Each shelf carries one lift-off plastic tray with 10 kg of food. Two levels use this part, with different trays, so 1,000 a year.

Datum: the robot's axis at the shelf's top face; y to the rear.
- Trays stand on a hollow rim, 16 mm high and open below. Their outline is a circle of 233 mm radius, cut at y 200 and at y -92 on one level, y -36 on the other, with its corners rounded to 50 mm. From 4 to 20 mm inside the outline, the rim leaves 11 mm of height free; from 30 mm inwards, the tray's floor lies on the shelf. They must not slide off when the robot brakes.
- Front: two uprights at x ±140 with mounting faces at y -102, and M5 threads 17 and 37 mm below the datum.
- Rear: a ledge 3 mm below the datum, from y 176 to 212, with M4 threads at x ±44, y 188. Its position varies by 1 mm.
- On one level a screwdriver must pass the front at x ±100, 22 mm down.

Hands reach round the edges. Keep within 50 mm below the datum.

Held at front and rear, the shelf is a plate on a 290 mm span. It is 3 mm 5052-H32, laser-cut, bent and powder-coated.

With 100 N at mid span the moment is 100 x 290 / 4 = 7,250 N mm. Four windows of 120 x 90 mm save weight and leave 176 mm of width; 176 x 3² / 6 = 264 mm3 gives 27 MPa, even without the 20 mm side lips that stiffen it.

A 46 mm front flange takes the four M5 screws. Two 14 mm holes in it let the screwdriver through. At the rear, slots 4.5 x 7.5 mm take up the ledge's error.

The rear edge stays 1.5 mm inside the tray's outline. The shelf's corners at its two ends are rounded to 48.5 mm, about the same centres as the tray's, which keeps the 1.5 mm there too: unrounded, they would stand 0.6 mm outside the tray's rounded ones, within reach of hands. The lips' corners are rounded to 6 mm for hands. Six 7.1 mm holes are for pressed-in pins that stand inside the tray's hollow rim. Each shelf gets only four pins. The rear pair serves both kinds of tray; the front pair goes in at y -83.5 for the tray cut at y -92, and at y -27.5 for the one cut at y -36. The other two holes stay empty: a pin at y -27.5 would hold up the longer tray's floor. So one sheet part fits both levels, and its pins are pressed in to suit the level.

CAD program (CadQuery, mm):

```python
"""Shelf. A pan that reaches under its tray's rim, with a flange for the front uprights and a stiffening lip on each side."""

import math
import cadquery as cq

TRAY_R = 233
TRAY_FRONT_Y = -92
TRAY_BACK_Y = 200
TRAY_CORNER_R = 50
TOP_TRAY_FRONT_Y = -36  # front edge of the shorter tray
PIN_INSET, PIN_X, PIN_ANGLE = 8.5, 148, 52  # pins in a tray's hollow rim, close to its steep outer wall
PIN_D = 7.1
HEAVY_SHEET = 3
CLEAR = {3: 3.4, 4: 4.5, 5: 5.5, 6: 6.6, 8: 9}  # ISO 273 clearance holes
TUBE_D = 40
FRONT_X = 140
FRONT_Y = -126
SHELF_W, SHELF_NOSE_W, SHELF_LIP, SHELF_FLANGE = 416, 312, 20, 46
SHELF_LIP_FRONT, SHELF_LIP_BACK, SHELF_CORNER_R, SHELF_INSET = -66, 92, 6, 1.5
SPACER_HEAD_T = 4
LEDGE_SCREWS = [(-44, 188), (44, 188)]
LEDGE_PLAY = 3
SHELF_BOLT_DROPS = (17, 37)
PANEL_BOSS_X = 100
ACCESS_D, ACCESS_DROP = 14, 24  # holes in the front flange that let a screwdriver through
SHELF_WINDOWS = [(side * 78, y) for side in (-1, 1) for y in (-12, 102)]
WINDOW_SIZE = (120, 90)
FAR = 1500  # longer than the robot, for cuts through all


def sin(degrees):
    return math.sin(math.radians(degrees))


def cos(degrees):
    return math.cos(math.radians(degrees))


def around(radius, angle):
    """The point at an angle from straight ahead."""
    return radius * sin(angle), -radius * cos(angle)


def mirrored(half):
    return [*half, *[(-x, y) for x, y in reversed(half)]]


SHELF_FRONT_Y = FRONT_Y + TUBE_D / 2 + SPACER_HEAD_T

half, nose, back = SHELF_W / 2, SHELF_NOSE_W / 2, TRAY_BACK_Y - SHELF_INSET
bend = 2 * HEAVY_SHEET  # outer radius of a bend
flat = half - bend

plan = (
    cq.Workplane("XY")
    .workplane(offset=-FAR)
    .polyline(mirrored([(nose, SHELF_FRONT_Y - 1), (nose, SHELF_FRONT_Y + 9), (flat, SHELF_LIP_FRONT - 10), (flat, back + 1)]))
    .close()
    .extrude(2 * FAR)
    .edges("|Z")
    .edges(">>Y[-2]")
    .fillet(8)
)
tray = cq.Workplane("XY").workplane(offset=-FAR).circle(TRAY_R - SHELF_INSET).extrude(2 * FAR)

# pan and front flange
shelf = (
    cq.Workplane("YZ")
    .workplane(offset=-half)
    .moveTo(back, 0)
    .lineTo(SHELF_FRONT_Y + bend, 0)
    .tangentArcPoint((-bend, -bend))
    .lineTo(SHELF_FRONT_Y, -SHELF_FLANGE)
    .lineTo(SHELF_FRONT_Y + HEAVY_SHEET, -SHELF_FLANGE)
    .lineTo(SHELF_FRONT_Y + HEAVY_SHEET, -bend)
    .tangentArcPoint((HEAVY_SHEET, HEAVY_SHEET))
    .lineTo(back, -HEAVY_SHEET)
    .close()
    .extrude(SHELF_W)
    .intersect(plan)
    .intersect(tray)
    .edges("|Z and >Y")
    .fillet(TRAY_CORNER_R - SHELF_INSET)  # rear corners stay inside the tray's
)

# side lips
lips = (
    cq.Workplane("XZ", origin=(0, SHELF_LIP_FRONT, 0))
    .moveTo(half, -SHELF_LIP)
    .lineTo(half, -bend)
    .tangentArcPoint((-bend, bend))
    .lineTo(-flat, 0)
    .tangentArcPoint((-bend, -bend))
    .lineTo(-half, -SHELF_LIP)
    .lineTo(-half + HEAVY_SHEET, -SHELF_LIP)
    .lineTo(-half + HEAVY_SHEET, -bend)
    .tangentArcPoint((HEAVY_SHEET, HEAVY_SHEET))
    .lineTo(flat, -HEAVY_SHEET)
    .tangentArcPoint((HEAVY_SHEET, -HEAVY_SHEET))
    .lineTo(half - HEAVY_SHEET, -SHELF_LIP)
    .close()
    .extrude(SHELF_LIP_FRONT - SHELF_LIP_BACK)
)
shelf = (
    shelf.union(lips)
    .edges()
    .filter(lambda e: abs(e.Length() - HEAVY_SHEET) < 0.01 and e.Center().z < 1 - SHELF_LIP)
    .fillet(SHELF_CORNER_R)  # within reach of hands
)

# openings in the pan
windows = cq.Workplane("XY").pushPoints(SHELF_WINDOWS).rect(*WINDOW_SIZE).extrude(-FAR).edges("|Z").fillet(15)
rear_pin_x, rear_pin_y = around(TRAY_R - PIN_INSET, 180 - PIN_ANGLE)
pins = [
    (side * x, y)
    for side in (-1, 1)
    for x, y in (
        (PIN_X, TRAY_FRONT_Y + PIN_INSET),
        (PIN_X, TOP_TRAY_FRONT_Y + PIN_INSET),
        (rear_pin_x, rear_pin_y),
    )
]
pin_holes = cq.Workplane("XY").pushPoints(pins).circle(PIN_D / 2).extrude(-FAR)
ledge_slots = cq.Workplane("XY").pushPoints(LEDGE_SCREWS).slot2D(CLEAR[4] + LEDGE_PLAY, CLEAR[4], 90).extrude(-FAR)

# holes in the front flange
bolt_holes = (
    cq.Workplane("XZ")
    .pushPoints([(side * FRONT_X, -drop) for side in (-1, 1) for drop in SHELF_BOLT_DROPS])
    .circle(CLEAR[5] / 2)
    .extrude(FAR)
)
access_holes = (
    cq.Workplane("XZ")
    .pushPoints([(side * PANEL_BOSS_X, -ACCESS_DROP) for side in (-1, 1)])
    .circle(ACCESS_D / 2)
    .extrude(FAR)
)

result = shelf.cut(windows).cut(pin_holes).cut(ledge_slots).cut(bolt_holes).cut(access_holes)
```
